Two rods on a palletizing arm keep its tool level. Each is a steel tube with a threaded end piece at both ends, one right-hand and one left-hand, so that turning the rod changes its length. Design the right-hand end piece.

- Tube: 19 mm outside, 2 mm wall, mild steel; permanent joint.
- Rod end: tapped M12 right-hand, 22 mm deep, its face 50 mm from the pin.
- A 6 mm jam nut locks it.
- The tube's end lies 83 mm from the pin at nominal length, and a few millimetres of adjustment either way are wanted.
- A fitter must be able to turn the finished rod with a spanner.
- Load: 2.5 kN push and pull, in an emergency stop.
- The rods are in plain view; dust and oil mist.
- 600 a year.

The weakest section is the relief behind the thread, 9.4 mm across or 69 mm². At 2.5 kN it sees 36 MPa, so mild steel is strong enough, and it welds well to the tube. The piece is turned from bar and its flats are milled.

The M12 end is 29 mm long, with the 3 mm relief at its root. At nominal length 18 mm of it sit in the rod end, and 4 mm more can go in before it bottoms. Between jam nut and collar 5 mm stay free.

The collar has the tube's 19 mm diameter, so the rod looks like one piece. It is 22 mm long and carries two flats 17 mm apart for the spanner. Its edge toward the tube has a 1 mm chamfer, which gives the ring weld a groove.

Behind it a 14.7 mm spigot reaches 20 mm into the tube's 15 mm bore and keeps the two in line while they are welded. The finished rod is chromed.

The part in FreeCAD (millimetres):

```python
"""Right-hand stud. Welded into a rod's tube, whose other end carries a left-hand one, so that turning the rod levels the wrist.

Z = 0 is the collar's face toward the jam nut, 61 mm from the pin at nominal length; the thread runs toward -Z, to the pin.
"""

import math
import FreeCAD as App
import Part
from FreeCAD import Vector


def broken(points):
    """A polygon's corners; one given as (x, y, size) is chamfered."""
    out = []
    for before, p, after in zip([points[-1], *points], points, [*points[1:], points[0]]):
        if len(p) == 2:
            out.append(p)
        else:
            out += [tuple(p[i] + p[2] * (q[i] - p[i]) / math.dist(p[:2], q[:2]) for i in (0, 1)) for q in (before, after)]
    return out


def half_section(points):
    """The half section (r, z) of a turned piece, with its chamfers."""
    corners = [Vector(r, 0, z) for r, z in broken(points)]
    return Part.Face(Part.makePolygon([*corners, corners[0]]))


def turned(points):
    """A piece revolved about Z from its half section."""
    return half_section(points).revolve(Vector(0, 0, 0), Vector(0, 0, 1), 360)


ROD_D, ROD_WALL = 19, 2
ROD_END_BORE = 12
STUD_THREAD = 29
STUD_COLLAR = 22
STUD_SPIGOT = 20
STUD_FLATS = 17
STUD_RELIEF = (1.3, 3)
STUD_FLAT_Z = (4, 16)


def stud_section():
    r, neck, spigot, end = ROD_END_BORE / 2, ROD_END_BORE / 2 - STUD_RELIEF[0], ROD_D / 2 - ROD_WALL - 0.15, STUD_COLLAR + STUD_SPIGOT
    return [(0, -STUD_THREAD), (r, -STUD_THREAD, 1.2), (r, -STUD_RELIEF[1]), (neck, -STUD_RELIEF[1]), (neck, 0), (ROD_D / 2, 0, 1.5), (ROD_D / 2, STUD_COLLAR, 1), (spigot, STUD_COLLAR), (spigot, end, 1), (0, end)]


stud = turned(stud_section())
for y in (-STUD_FLATS / 2 - ROD_D, STUD_FLATS / 2):
    stud = stud.cut(Part.makeBox(ROD_D, ROD_D, STUD_FLAT_Z[1] - STUD_FLAT_Z[0], Vector(-ROD_D / 2, y, STUD_FLAT_Z[0])))

result = stud
Part.show(result)
```
